In a holding brake, springs push a moving plate against a friction disc, and a magnet pulls it back by 0.12 mm to release. We need that plate, 6,000 a year.

From the shaft's axis, the magnet's inner pole runs from 29 to 40.6 mm diameter and its outer pole from 52 to 66. The disc rubs between 39 and 53 mm. On a 59 mm circle stand three 5 mm spacers at 60, 180 and 300°, which guide the plate and stop it turning; they'll be cut to your thickness. On the same circle at 0, 120 and 240° are screw heads, 5.5 mm across, standing on the pole face. Six springs, 324 N in all, push 20° to either side of each spacer. A 28 mm bearing passes through at assembly. The plate takes 2.1 N m. As the magnet pulls it in, the flux is about 0.9 T at the inner pole.

The plate is part of the magnet's circuit as well as a brake face, so it is mild steel. It is blanked from strip, then ground flat on both sides, because 0.12 mm of travel leaves no room for a bow.

It covers both poles: 66 mm outside, 29 in the bore. At 3.8 mm thick it offers π × 40.6 × 3.8 = 485 mm² to flux that comes from a 634 mm² pole. That makes about 1.2 T, still below saturation.

Three open notches, 5.1 mm wide, slide on the spacers with 0.1 mm of play. The torque puts 2,100 / 29.5 / 3 = 24 N on each. Three more, 6.2 mm wide, let the screw heads by. Being open, all six are cut in the same stroke as the rim, and their mouths are rounded at 2 mm. The springs land on solid steel between them.

The model, in build123d:

```python
"""Brake armature. Three notches slide on the spacers, and three let the mounting screws' heads by."""

import math
from build123d import *

BRAKE_D = 66
BRAKE_BORE = 29
BRAKE_PCD = 59
BRAKE_ANGLES = (0, 120, 240)
SPACER_ANGLES = (60, 180, 300)
ARMATURE_T = 3.8
HEAD_WAY = 6.2
SPACER_D = 5
SPACER_PLAY = 0.1


def notched_ring(outer, inner, *notches):
    """A ring with three notches in its rim for each (width, first angle)."""
    with BuildSketch(mode=Mode.PRIVATE) as rim:
        Circle(outer / 2)
        for width, angle in notches:
            with PolarLocations(BRAKE_PCD / 2 + 5, 3, angle):
                SlotCenterToCenter(10, width, mode=Mode.SUBTRACT)
        fillet(rim.vertices().filter_by(lambda v: abs(math.hypot(v.X, v.Y) - outer / 2) < 0.01 and abs(v.Y) > 0.01), 2)
        Circle(inner / 2, mode=Mode.SUBTRACT)
    return rim.sketch.face()


with BuildPart() as armature:
    extrude(notched_ring(BRAKE_D, BRAKE_BORE, (SPACER_D + SPACER_PLAY, SPACER_ANGLES[0]), (HEAD_WAY, BRAKE_ANGLES[0])), ARMATURE_T)

result = armature.part
```
